The foremost upright in a seed row's welded frame also holds the pin that limits the row's swing. It joins two level bars, 25 mm wide and 90 mm apart face to face, standing on the lower one 14.5 mm behind the row's pivot and leaning 5° forward as it rises. The 8 mm pin lies crosswise, 15 mm up the upright's own axis from the lower bar, which must put it 88.5 mm from the pivot, and it takes up to 1 kN when the row meets a stop. Mud and wash water reach every surface; the yearly need is twenty.

I cut this from 25 mm square stainless tube with a 1.5 mm wall. It matches the bars in width, so all four sides can be welded.

Both ends are mitred at 5° and parallel, since the bars are parallel and only the upright leans. Its length along the axis is 90.3 mm.

The pin needs no boss. It passes through both side walls, and 1 kN on two bearing areas of 8 x 1.5 mm is 42 MPa. The pin sits close to the lower weld, so the bending is small too: about 10 Nm on a section of some 1,000 mm³, or 10 MPa.

What matters is where the pin ends up relative to the pivot, because that sets the row's stops. Welding moves the upright, so I drill the 8.1 mm hole in line through both walls once the frame is welded.

CAD program (CadQuery, mm):

```python
"""Front rung."""

from math import cos, radians, tan
import cadquery as cq

BAR = 25
BAR_WALL = 1.5
LADDER_H = 115
FRONT_LEAN = 5
FRONT_RUNG_L = (LADDER_H - BAR) / cos(radians(FRONT_LEAN))
STOP_PIN_D = 8
STOP_PIN_RISE = 15


def square_bar(side, corner_r, length):
    """A solid bar with rounded corners along z, overlong by its side at each end."""
    return (
        cq.Workplane("XY", origin=(0, 0, -BAR))
        .rect(side, side)
        .extrude(length + 2 * BAR)
        .edges("|Z")
        .fillet(corner_r)
    )


def square_tube(side, wall, length, lean):
    """A square tube along z, with both ends mitred about y."""
    rise = side * tan(radians(lean))
    mitred = (
        cq.Workplane("XZ")
        .polyline([(-side, -rise), (side, rise), (side, length + rise), (-side, length - rise)])
        .close()
        .extrude(side, both=True)
    )
    return (
        square_bar(side, 2 * wall, length)
        .cut(square_bar(side - 2 * wall, wall, length))
        .intersect(mitred)
    )


stop_pin_hole = (
    cq.Workplane("XZ", origin=(0, 0, STOP_PIN_RISE))
    .circle(STOP_PIN_D / 2 + 0.05)
    .extrude(BAR, both=True)
)

rung = square_tube(BAR, BAR_WALL, FRONT_RUNG_L, FRONT_LEAN).cut(stop_pin_hole)

result = rung
```
